When a robot vacuum's dust bin is dropped into its well, the filter's outlet has to seal against the well's rear wall under a suction of up to 4,000 Pa. The filter's flange, 133 by 39 mm with a 124 by 30 mm filter behind it, stops 2.15 mm from that wall; measured from the filter's centre, the wall's opening is at most 123.4 mm wide and runs from 15.5 mm below to 1.6 mm above, and a low sill, whose top lies 19.7 mm below, stands 1 to 2.6 mm in front of the wall and leaves a slit behind it that must be closed. The seal travels with the bin, which owners lift out weekly, and 200,000 are needed a year.

The gap is small and varies with three mouldings, so the seal must be soft and thick compared with it. Foam 3 mm thick is squeezed by 0.85 mm, or 28 %: enough to take up unevenness, and little enough for the bin to drop home by hand.

The frame measures 133 x 40.4 mm outside and 125 x 32 mm inside. The inside clears the filter on every side, so no paper is covered, and it surrounds the wall's opening. The sides are 4 mm wide, and the top and bottom 4.2 mm.

The height comes from the sill. The flange ends 19.5 mm below the centre, so it clears the sill's top by 0.2 mm. The foam reaches 20.2 mm, so its lower edge is pressed 0.5 mm onto the sill as the bin comes home, while its face bears on the wall. Together they close the slit.

Its outline is flat, so it is cut from sheet with a steel-rule die. The corners are rounded, 4 mm outside and 2 mm inside.

The part in FreeCAD (millimetres):

```python
"""Filter gasket."""

import FreeCAD as App
import Part
from FreeCAD import Vector

GASKET = (133, 40.4)
GASKET_WINDOW = (125, 32)


def oblong(width, length, height, corner):
    box = Part.makeBox(width, length, height, Vector(-width / 2, -length / 2, 0))
    upright = [
        edge
        for edge in box.Edges
        if abs(edge.Vertexes[0].X - edge.Vertexes[1].X) < 1e-6
        and abs(edge.Vertexes[0].Y - edge.Vertexes[1].Y) < 1e-6
    ]
    return box.makeFillet(corner, upright)


gasket = oblong(*GASKET, 3, corner=4).cut(oblong(*GASKET_WINDOW, 3, corner=2))

result = gasket
Part.show(result)
```
